Background: the second gear of a helicopter servo turns above the motor, round a fixed plastic tower that holds its lower bush. This is its wheel. Datum: lower face of its teeth, mm.

- Driven by a steel pinion of 11 teeth, module 0.3, 20 degrees, shift +0.4, 9.0 from the axis; teeth from -0.45 to 1.85.
- Tower: 6.9 across here, ending at 2.9, with a bush flange up to 3.2.
- Output side: a steel pinion on the same axis, with a serrated stub 4.54 across from 3.35 to 4.9 and a shoulder above. The stub's end must be what rubs on the bush. It transmits 0.16 N·m.
- Another gear, 7.25 across, turns 9.0 from the axis above 1.95.
- Keep it light. 1,170 rpm, greased; 20,000 a year.

The driving teeth lie below the tower's top and the pinion's stub above it, so the wheel becomes a bell with its teeth at the rim. The centre distance gives 49 teeth, with a shift of -0.4 to match the pinion. The face is 1.5 mm wide.

The hollow is 7.4 mm across and 3.5 mm deep, which clears the tower by about 0.25 mm. Outside, the bell measures 9 mm and passes the neighbouring gear with 0.9 mm to spare. The stub presses into a 4.5 mm bore with 0.04 mm of interference and stands 0.15 mm out of the 1.4 mm roof, so the steel does the rubbing.

In 7075 the piece weighs about 0.8 g; steel would be 2.2 g. Bare aluminium would wear, so it is turned, hobbed and then hard anodised, with the bore masked to keep the press fit. The teeth are cut thinner to leave room for the coating. Flank stress at stall is an estimated 780 MPa, to be tested.

The part in CadQuery (millimetres):

```python
"""Second wheel. A bell that hangs over the fixed tower, with its teeth at the rim."""

import math
import cadquery as cq

LEAD_IN = 0.3
PRESSURE_ANGLE = 20
SECOND_WHEEL = (0.3, 49, -0.4, 0.04)  # module, teeth, shift, backlash; backlash comes off the thickness of each tooth
TIP_RELIEF = 0.1  # off each blank's diameter, in modules
GEAR_CHAMFER = 0.15
SECOND_WHEEL_T = 1.5
SECOND_BORE = 4.5
BELL_D, BELL_H, BELL_ROOM_D, BELL_ROOM_H = 9, 4.9, 7.4, 3.5


def polar(radius, angle):
    return radius * math.cos(angle), radius * math.sin(angle)


def tip_d(gear):
    module, teeth, shift, _ = gear
    return module * (teeth + 2 + 2 * shift - TIP_RELIEF)


def toothed(gear, top_d):
    """Involute outline with a tooth on +x."""
    module, teeth, shift, backlash = gear
    pitch_r, alpha = module * teeth / 2, math.radians(PRESSURE_ANGLE)
    base_r, root_r = pitch_r * math.cos(alpha), pitch_r + module * (shift - 1.25)
    top_r = top_d / 2
    thickness = module * (math.pi / 2 + 2 * shift * math.tan(alpha)) - backlash

    def half_angle(r):
        phi = math.acos(min(base_r / r, 1))
        return thickness / 2 / pitch_r + math.tan(alpha) - alpha - math.tan(phi) + phi

    start_r, step = max(base_r, root_r), 2 * math.pi / teeth
    radii = [start_r + (top_r - start_r) * (k / 4) ** 1.5 for k in range(5)]
    foot = half_angle(start_r)
    outline = cq.Workplane("XY").moveTo(*polar(root_r, -foot))
    for k in range(teeth):
        middle = k * step
        rising = [polar(r, middle - half_angle(r)) for r in radii]
        falling = [polar(r, middle + half_angle(r)) for r in reversed(radii)]
        if root_r < start_r:
            outline = outline.lineTo(*rising[0])
        outline = (
            outline.spline(rising[1:], includeCurrent=True)
            .threePointArc(polar(top_r, middle), falling[0])
            .spline(falling[1:], includeCurrent=True)
        )
        if root_r < start_r:
            outline = outline.lineTo(*polar(root_r, middle + foot))
        outline = outline.threePointArc(polar(root_r, middle + step / 2), polar(root_r, middle + step - foot))
    return outline.close()


def turned(points):
    """Round piece from its half section (radius, z)."""
    return cq.Workplane("XZ").polyline(points).close().revolve(360, (0, 0, 0), (0, 1, 0))


def pocket_section(d, mouth, depth, lead_in=LEAD_IN / 2):
    """A round pocket with its lead-in; a negative depth goes down from the mouth."""
    return [(0, mouth), (d / 2 + lead_in, mouth), (d / 2, mouth + math.copysign(lead_in, depth)), (d / 2, mouth + depth), (0, mouth + depth)]


BELL_SECTION = [(0, SECOND_WHEEL_T), (BELL_D / 2, SECOND_WHEEL_T),
                (BELL_D / 2, BELL_H - LEAD_IN), (BELL_D / 2 - LEAD_IN, BELL_H), (0, BELL_H)]

result = (
    toothed(SECOND_WHEEL, tip_d(SECOND_WHEEL))
    .extrude(SECOND_WHEEL_T)
    .union(turned(BELL_SECTION))
    .cut(cq.Workplane("XY").circle(BELL_ROOM_D / 2).extrude(BELL_ROOM_H))
    .cut(turned(pocket_section(SECOND_BORE, BELL_H, -BELL_H, GEAR_CHAMFER)))
)
```
